A robot's base turns ±185°, so its end stop has to move along. This part lies loose round a 400 mm hub, on a ledge, with a reducer 27 mm above the ledge. A 50 mm pin under the column, at 300 mm radius, starts opposite the part and pushes it from either side.

The part carries two rubber buffers, 50 mm across and 30 high, with M10 studs 14 long. At 186° of column turn the part has moved 18.5°, and a buffer must lie flat on a fixed tube. Measured from the hub's axis along the part's centreline, the tube's end is then centred 353 mm out, 78 mm to the side and 12.5 mm above the ledge, and the tube leans 22° inward from square to that line. The tube pushes back with 26 kN at the drive's peak torque. In a crash it gives 80 kN, and 120 kN for an instant. Room ends at 400 mm radius. 500 a year are needed.

A ring with one arm does this, cut by laser from 25 mm S355 plate. It is flat, so only the two buffer threads are left to make, in a jig. The bore has 0.3 mm of radial play on the hub, and 2 mm stays free under the reducer.

The arm is 80 mm wide. The pin then stands asin(65/300) = 12.5° off its centreline, and 180 + 18.5 − 12.5 gives the 186°. The arm's end flares by 22°, so that each buffer sits square to its tube. The seats lie 364 mm out and 50 mm to the side, one buffer height behind the tube's end.

The arm bends most beside the pin. At 80 kN the moment is 6.8 kNm, and 6.8 × 10⁶ / (25 × 80² / 6) = 255 MPa, plus 15 MPa from the pull along the arm. The 120 kN peak makes about 400 MPa, so the edges yield slightly, though the section is not yet fully plastic. The stop is therefore inspected after a crash. Fillets of 30 mm join arm and ring.

The ring is 60 mm wide, so that it stands a crash. At 80 kN the pin pushes with 80 × 356 / 293 = 97 kN. The tube takes 74 kN of that, and the hub must hold the other 23 kN sideways. The hub can only push square to its rim, so this force has to go round the ring, and up to 23 × 230 = 5300 Nm bends its two sides where they leave the arm, half on each. The tube also pulls the arm outward with 30 kN. This draws the ring oval, and adds up to 30 × 230 × (0.318 − 20/230) = 1590 Nm on the tube's side. Together they make up to 4.2 × 10⁶ / (25 × 60² / 6) = 280 MPa, and the plate yields at 345. At the drive's 26 kN it is up to 90 MPa. The ring closes on the hub as it bends, which takes off some of this, but how much hangs on the play. The 120 kN peak makes up to 425 MPa, so the edges yield slightly, as in the arm. A ring only 28 mm wide would be too weak: the same sum gives up to 1190 MPa at 80 kN, and 390 MPa even at 26 kN. The pin passes 15 mm outside the ring.

The model, in CadQuery:

```python
"""Trailing stop."""

import math
import cadquery as cq

PITCH = {3: 0.5, 4: 0.7, 5: 0.8, 6: 1, 8: 1.25, 10: 1.5, 12: 1.75, 16: 2, 20: 2.5}
ARM_BUFFER = (50, 30, 10, 14)
TRAIL_R = (200, 260)  # the hub and the ring's outside: in a crash the hub's push bends the ring beside the arm
TRAIL_T = 25
TRAIL_WIDTH = 80
TRAIL_SEAT, TRAIL_FLARE, TRAIL_HEAD = (364, 50), 22, 28  # the arm's end flares, so that its buffers point along their way: a buffer's seat, the degrees, and the metal beyond it
JIG_POINT = 118  # the point of the drills


def polar(r, angle, centre=(0, 0)):
    return centre[0] + r * math.cos(math.radians(angle)), centre[1] + r * math.sin(math.radians(angle))


def point_length(d, angle):
    return d / 2 / math.tan(math.radians(angle / 2))


def tapped(plane, size, depth):
    """A tapped hole with its core hole, down along the plane's y axis from its origin."""
    pitch = PITCH[size]
    core, core_depth = size - pitch, depth + 2 * pitch
    section = [
        (0, 0),
        (size / 2, 0),
        (size / 2, -depth),
        (core / 2, -depth),
        (core / 2, -core_depth),
        (0, -core_depth - point_length(core, JIG_POINT)),
    ]
    return cq.Workplane(plane).polyline(section).close().revolve(360, (0, 0, 0), (0, 1, 0))


neck = TRAIL_SEAT[0] - (TRAIL_SEAT[1] - TRAIL_WIDTH / 2) / math.tan(math.radians(TRAIL_FLARE))
flank = [(0, TRAIL_WIDTH / 2), (neck, TRAIL_WIDTH / 2), polar(TRAIL_HEAD, TRAIL_FLARE, TRAIL_SEAT)]
arm = cq.Workplane("XY").polyline([(x, -y) for x, y in flank] + flank[::-1]).close().extrude(TRAIL_T)

ring = (
    cq.Workplane("XY")
    .circle(TRAIL_R[1])
    .extrude(TRAIL_T)
    .union(arm)
    .edges("|Z")
    .filter(lambda e: 0 < e.Center().x < TRAIL_R[1])
    .fillet(30)
    .cut(cq.Workplane("XY").circle(TRAIL_R[0] + 0.3).extrude(TRAIL_T))
)

seat = cq.Plane(origin=(*TRAIL_SEAT, TRAIL_T / 2), xDir=(*polar(1, TRAIL_FLARE), 0), normal=(0, 0, 1))
buffer = tapped(seat, ARM_BUFFER[2], ARM_BUFFER[3] + 4)

result = ring.cut(buffer).cut(buffer.mirror("XZ"))
```
